- Holds the left belt motor at the foot of a sloping gantry beam.
- Datum: the beam's inner face, its foot (y = 0, up the slope) and its mid-height (z = 0, outward).
- Beam: M4 threads at y = 35 and 57, z = -10. A tail plate ends at y = 23.5 and a rail starts at y = 70 on the same face.
- Motor: NEMA 17 (42.3 square, M3 on a 31 square, 22 pilot), outward of its mount, shaft pointing inward, axis 27 from the face at y = 46.
- Pulley: 16 long, belt centre 11.5 from its motor end. The belt runs at z = 8.3 and its two runs pull up the slope with 86 N together. It is tensioned by moving the motor.
- If homing fails, the crossbar must be caught at y = 77.5 with 90 N. Its end face lies 13 to 47 from the beam's face, at z = 13.2 to 23.
- 1,500 a year.

A motor square to the beam's face needs a leg and a shelf, so I bend one L from 2.28 mm DC01 sheet and powder coat it.

The pulley sets the shelf's height. With the motor's face at z = 22.5, the pulley begins 2.7 below it and clears the sheet by 0.4 mm. The mount is 45 wide, from y = 24 to 69, which fits between tail plate and rail.

The pilot's opening and the four screw slots are each 3 mm longer than wide, along the slope, so the whole motor slides to tension the belt. The belt pulls 26 mm from the leg's middle: 86 × 26 = 2.2 N m, which pulls on one of the two M4 screws, 22 apart, with about 100 N.

A tongue 4.5 wide runs on from the shelf to y = 77.5 and meets the crossbar edge-on. At 90 N it carries 9 MPa.

CAD program (CadQuery, mm):

```python
"""Motor mount left.

x runs from the printer's middle toward the beam, whose inner face lies at x = 195; y and z are measured as in the brief.
"""

import math
import cadquery as cq

CLEARANCE = {2: 2.4, 2.5: 2.9, 3: 3.4, 4: 4.5, 5: 5.5}
CELL = 20
BASE_W = 430
BASE_H = 80
FOOT_H = 15
INNER = BASE_W / 2 - CELL
BASE_TOP, AXIS_Z = FOOT_H + BASE_H, FOOT_H + BASE_H / 2
MEMBER_TOP = AXIS_Z + CELL
CONVEYOR_T = 0.15
PLATE_T = 4.76
BED_SPACER = 9
PLATE_Z = MEMBER_TOP + BED_SPACER  # underside of the print bed's plates, on which the conveyor belt lies
CONVEYOR_TOP = PLATE_Z + PLATE_T + CONVEYOR_T
WHEEL_X = 168
MOTOR_Y = 46
NEMA_HOLES = 31
NEMA_PILOT = 22
MOUNT_T, MOUNT_Y, MOUNT_REACH, MOUNT_PLAY = 2.28, (24, 69), 147.5, 3
MOTOR_Z = {1: 22.5, -1: 9}  # faces of the left and the right motor
MOUNT_SCREW_Y, TONGUE_X, OVERRUN = (35, 57), (177, 181.5), 0.3  # the crossbar meets the tongues so far past the nozzle's touch
END_Y = (177, 208)
HEAD_Y = 172
TIP_Z = -81
TIP_D = 0.9
Y_DOWN = (CONVEYOR_TOP - BASE_TOP) * math.sqrt(2) - (HEAD_Y - TIP_D / 2 + TIP_Z)  # the crossbar's travel, down the slope, to where the print nozzle meets the conveyor belt

side = 1

top, bottom = MOTOR_Z[side], 2 - CELL

# The sheet, bent at an inside radius of one thickness
mount = (
    cq.Workplane("XZ", origin=(0, MOUNT_Y[0], 0))
    .moveTo(MOUNT_REACH, top)
    .lineTo(INNER - 2 * MOUNT_T, top)
    .tangentArcPoint((2 * MOUNT_T, -2 * MOUNT_T))
    .lineTo(INNER, bottom)
    .lineTo(INNER - MOUNT_T, bottom)
    .lineTo(INNER - MOUNT_T, top - 2 * MOUNT_T)
    .tangentArcPoint((-MOUNT_T, MOUNT_T))
    .lineTo(MOUNT_REACH, top - MOUNT_T)
    .close()
    .extrude(-(MOUNT_Y[1] - MOUNT_Y[0]))
    .edges("|X and <Z")
    .fillet(2)
)

# The tongue
tongue_end = END_Y[0] + Y_DOWN - OVERRUN
tongue = (
    cq.Workplane("XY", origin=(TONGUE_X[0], MOTOR_Y, top - MOUNT_T))
    .rect(TONGUE_X[1] - TONGUE_X[0], tongue_end - MOTOR_Y, centered=False)
    .extrude(MOUNT_T)
    .edges("|Z")
    .fillet(0.5)
)
mount = mount.union(tongue)

# Slots for the motor's pilot and screws
motor_slots = (
    cq.Workplane("XY", origin=(WHEEL_X, MOTOR_Y, top))
    .slot2D(MOUNT_PLAY + NEMA_PILOT + 0.4, NEMA_PILOT + 0.4, 90)
    .extrude(-MOUNT_T)
    .rarray(NEMA_HOLES, NEMA_HOLES, 2, 2)
    .slot2D(MOUNT_PLAY + CLEARANCE[3], CLEARANCE[3], 90)
    .extrude(-MOUNT_T)
)
mount = mount.cut(motor_slots)

# Screw holes to the beam
screw_holes = (
    cq.Workplane("YZ", origin=(INNER, 0, 0))
    .pushPoints([(y, -CELL / 2) for y in MOUNT_SCREW_Y])
    .circle(CLEARANCE[4] / 2)
    .extrude(-MOUNT_T)
)
mount = mount.cut(screw_holes)

result = mount
```
